A narrow cover piece fills the strip on each side of a card slot in a server's front. Both strips take the same piece, the second turned by 180°.

- Strip: 14 mm wide and 29 mm high. Front face flush with its neighbours.
- A 1 mm steel shield stands 11 mm behind the front face. It may be punched to suit and is reached from behind. In the right-hand strip it starts only 1.2 mm beyond the piece's middle, on the side away from the slot; the rest is open, so that the card can leave its slot.
- At the right-hand strip, the card's screw head (5.6 mm across) reaches in from the slot to within 4.3 mm of the piece's middle. Its centre is 6.9 mm behind the front face and 7.6 mm below mid-height.
- The piece comes off whenever the card is changed, and must not turn or rattle.
- Cooling air should pass through; no finger may.
- Flame class V0, air up to 35 °C.
- 6,000 a year, two per server.

Because the piece is turned for the second strip, one mould serves both sides. It is injection moulded in black PC-ABS V0, with a 1.6 mm face of 13 × 27.2 mm.

A rim 11 mm deep runs along the top and bottom only and bears on the shield. In the right-hand strip only the 5 mm of it farthest from the slot does so, beside the boss and the peg. The sides stay open because the card's screw head stands inside the strip there; a side wall would hit it.

There is room for one screw boss, 4.6 mm across with a 1.8 mm pilot, on the side away from the slot. A single screw would let the piece turn, so a peg 11 mm above it passes through a 2.5 mm hole in the shield.

Honeycomb cells 5 mm across at 6.2 mm pitch let air through. They are trimmed to a field of 4.6 × 21 mm, which keeps a solid border. Rim, boss and peg have 0.6° of draft.

The model, in CadQuery:

```python
"""Cheek, as it stands in the left-hand strip; for the right-hand one it is turned by 180° about y.

The origin is the middle of the front face, with x to the right, y to the rear and z up.
"""

from math import cos, radians, sin
import cadquery as cq


def row(middle, pitch, count):
    return [middle + (k - (count - 1) / 2) * pitch for k in range(count)]


def staggered(x, y, pitch, columns, rows):
    return [(u, v) for k, v in enumerate(row(y, pitch * sin(radians(60)), rows)) for u in row(x, pitch, columns - k % 2)]


T = 1
BOSS_D = 4.6
PILOT_D = 1.8
DRAFT = 0.6
PANEL_H = 27.2
PANEL_DEPTH = 11
PANEL_T = 1.6
PANEL_RIM = 1.4
CELL, CELL_PITCH, CELL_R = 5, 6.2, 0.7
CHEEK_W = 13
CHEEK_FIELD = (4.6, 21)
CHEEK_SCREW = (-4.1, -5)
CHEEK_PEG = (-4.1, 6)


def post(point, d, height):
    """A drafted post standing on the back of the panel."""
    x, z = point
    return cq.Workplane("ZX", origin=(x, PANEL_T, z)).circle(d / 2).extrude(height, taper=DRAFT)


def panel(w, screw):
    """A plastic face with a rim and a screw boss behind it."""
    depth = PANEL_DEPTH - PANEL_T
    plate = cq.Workplane("ZX").rect(PANEL_H, w).extrude(PANEL_T)
    rim = cq.Workplane("ZX", origin=(0, PANEL_T, 0)).rect(PANEL_H, w).extrude(depth, taper=DRAFT)
    hollow = (
        cq.Workplane("XZ", origin=(0, PANEL_DEPTH, 0))
        .rect(2 * w, PANEL_H + 0.2 - 2 * PANEL_RIM)
        .extrude(depth, taper=DRAFT)
        .faces("<Y")
        .edges()
        .fillet(PANEL_RIM / 2)
    )
    pilot = (
        cq.Workplane("XZ", origin=(screw[0], PANEL_DEPTH, screw[1]))
        .circle(PILOT_D / 2)
        .extrude(depth, taper=DRAFT)
    )
    return plate.union(rim).cut(hollow).union(post(screw, BOSS_D, depth)).cut(pilot)


def honeycomb(points, across, r, field):
    """Rounded hexagons with their corners along z, kept inside a rounded field."""
    cells = (
        cq.Workplane("ZX")
        .pushPoints([(z, x) for x, z in points])
        .polygon(6, across / cos(radians(30)))
        .extrude(PANEL_T)
        .edges("|Y")
        .fillet(r)
    )
    window = cq.Workplane("ZX").rect(field[1], field[0]).extrude(PANEL_T).edges("|Y").fillet(CELL_R)
    return window.intersect(cells)


cheek = (
    panel(CHEEK_W, CHEEK_SCREW)
    .union(post(CHEEK_PEG, 2.5, PANEL_DEPTH + T + 0.5 - PANEL_T))
    .cut(honeycomb(staggered(0, 0, CELL_PITCH, 3, 5), CELL, CELL_R, CHEEK_FIELD))
)

result = cheek
```
